Below the work chamber of a machine is a bay for pumps, open at the side between two rails and two posts. With distances from the frame's front and heights from the floor, the posts' facing sides lie at 40 and 740 mm, and the rails leave a gap from 765 to 990 mm. The closure there must let four liquid tubes of 1.6 mm out through a rubber grommet, whose groove is 24 mm across and 2 mm wide, centred 120 mm back at 950 mm height. A fast axis above shakes the frame front to back with up to 450 N, shared by two sides. We build 25 machines a year.

A flat sheet of 698 × 223 mm fills the gap with 1 mm of play at each edge and is stitch welded to posts and rails; the welds bridge that play. A sheet of 700 × 225 mm has none: a frame welded 1 mm too tight keeps it out. Besides closing the bay it works as a shear panel: it stops posts and rails from leaning into a parallelogram when the axis reverses. Its share of 225 N over 698 × 2 mm is only 0.16 MPa, so the stress is no concern.

The grommet decides the thickness, 2 mm, and DC01 welds well at that gauge. The hole is 24 mm, centred 79 mm from the front edge and 184 mm above the lower one. That leaves 27 mm of sheet above it, clear of the weld at the top rail.

The laser cuts outline and hole together, and nothing is folded. The sheet is powder coated with the frame, before the grommet snaps in.

The model, in build123d:

```python
"""Right skirt. y runs back from the frame's front; z starts at the lower rail's top, 765 above the floor."""

from build123d import *

CUT = Mode.SUBTRACT
UP = (0, 0, 1)
RIGHT = (1, 0, 0)
BACK = (0, 1, 0)
DEPTH = 780
TUBE = 40
RACK_Z = 765
SILL_Z = 1030
BAY_H = SILL_Z - TUBE - RACK_Z
SHEET = 2
PLAY = 1   # at each edge, for a frame welded slightly tight; the welds bridge it
DRAIN_D = 24
HOSE_PORT = (120, 950)
AXES = {"x": (Plane.YZ, 1, RIGHT), "y": (Plane.XZ, -1, BACK), "z": (Plane.XY, 1, UP)}


def push(sketch, axis, span, mode):
    plane, sign, way = AXES[axis]
    extrude(plane.offset(sign * min(span)) * sketch, amount=max(span) - min(span), dir=way, mode=mode)


def pads(axis, span, centres, size, r=0, mode=Mode.ADD):
    """A pattern of rectangles with corner radius r, extruded along an axis."""
    with BuildSketch() as pattern:
        with Locations(*centres):
            if not r:
                Rectangle(*size)
            elif r < min(size) / 2:
                RectangleRounded(*size, r)
            else:
                SlotOverall(max(size), min(size), rotation=90 * (size[1] > size[0]))
    push(pattern.sketch, axis, span, mode)


def block(x, y, z, r=0, axis="z", mode=Mode.ADD):
    spans = {"x": x, "y": y, "z": z}
    across = [span for name, span in spans.items() if name != axis]
    pads(axis, spans[axis], [tuple(sum(s) / 2 for s in across)], [abs(s[1] - s[0]) for s in across], r, mode)


def rods(axis, span, d, centres=((0, 0),), mode=Mode.ADD):
    with BuildSketch() as pattern:
        with Locations(*centres):
            Circle(d / 2)
    push(pattern.sketch, axis, span, mode)


def holes(axis, span, d, centres=((0, 0),)):
    rods(axis, span, d, centres, CUT)


with BuildPart() as p:
    block((0, SHEET), (TUBE + PLAY, DEPTH - TUBE - PLAY), (PLAY, BAY_H - PLAY))
    holes("x", (0, SHEET), DRAIN_D, [(HOSE_PORT[0], HOSE_PORT[1] - RACK_Z)])

result = p.part
```
